- In a satellite's reaction wheel, this part closes the motor's tower and holds the shaft's upper bearing in line with the lower one.
- Datum: the tower's top face, on the shaft's axis; heights in mm.
- Tower: 54 outside, bore 38, six M3 threads at radius 23. The windings end at -4.
- Bearing 698: 19 outside, 6 wide, from -1 to +5. Its outer ring must be able to slide along the axis.
- Above it come a spring seat and spring 18.8 across, up to +7, then a threaded ring, M22 x 1 from +8 to +13, that sets the preload.
- The flywheel's web turns at +15, at 5,000 rpm.
- Loads: 80 N of preload along the axis; at launch a 0.8 kg rotor at 8 g.
- Dry nitrogen inside, years without service.
- Four a year.

The bearing's alignment decides the shape. The lower bearing sits in the tower, so the upper one has to take its centre from the tower's bore. A spigot 37.96 mm across enters that 38 mm bore by 3 mm, and the bearing's seat is bored in the same chucking as the spigot. The two are then as true as the lathe's spindle.

The seat is 19.02 mm, a slight clearance on the 19 mm ring. The ring can slide, so the spring keeps its 80 N as the shaft warms and grows. Above the seat the bore opens into an M22 x 1 thread for the preload ring.

A 4 mm flange as wide as the tower takes six M3 screws. The load of 80 N, or 63 N from the rotor at 8 g, is small for them. The boss is 30 mm across and ends at +13, 2 mm below the turning web. The spigot ends 1 mm above the windings. 6061 bar turns cleanly and keeps the wheel light.

The model, in CadQuery:

```python
"""Motor cover. Z = 0 is the underside of the wheel's base, so the tower's top face lies at Z = 36."""

import cadquery as cq

CLEAR = {2: 2.4, 2.5: 2.9, 3: 3.4, 4: 4.5, 5: 5.5, 6: 6.6, 8: 9}  # clearance holes, ISO 273 medium
TOWER_R = 27
TOWER_Z = 36
TOWER_SCREW_R = 23
STATOR_R = 19
BEARING_R = 9.5

MOTOR_COVER = [(BEARING_R + 0.01, 33), (18.5, 33), (STATOR_R - 0.02, 33.5), (STATOR_R - 0.02, TOWER_Z), (TOWER_R, TOWER_Z), (TOWER_R, 40), (15, 40), (15, 48.5), (14.5, 49),
               (11, 49), (11, 42), (BEARING_R + 0.01, 42)]


def make_motor_cover():
    return (
        cq.Workplane("XZ")
        .polyline(MOTOR_COVER)
        .close()
        .revolve(360, (0, 0), (0, 1))
        .copyWorkplane(cq.Workplane("XY", origin=(0, 0, 40)))
        .polarArray(TOWER_SCREW_R, 30, 360, 6)
        .hole(CLEAR[3], 4)
    )


result = make_motor_cover()
```
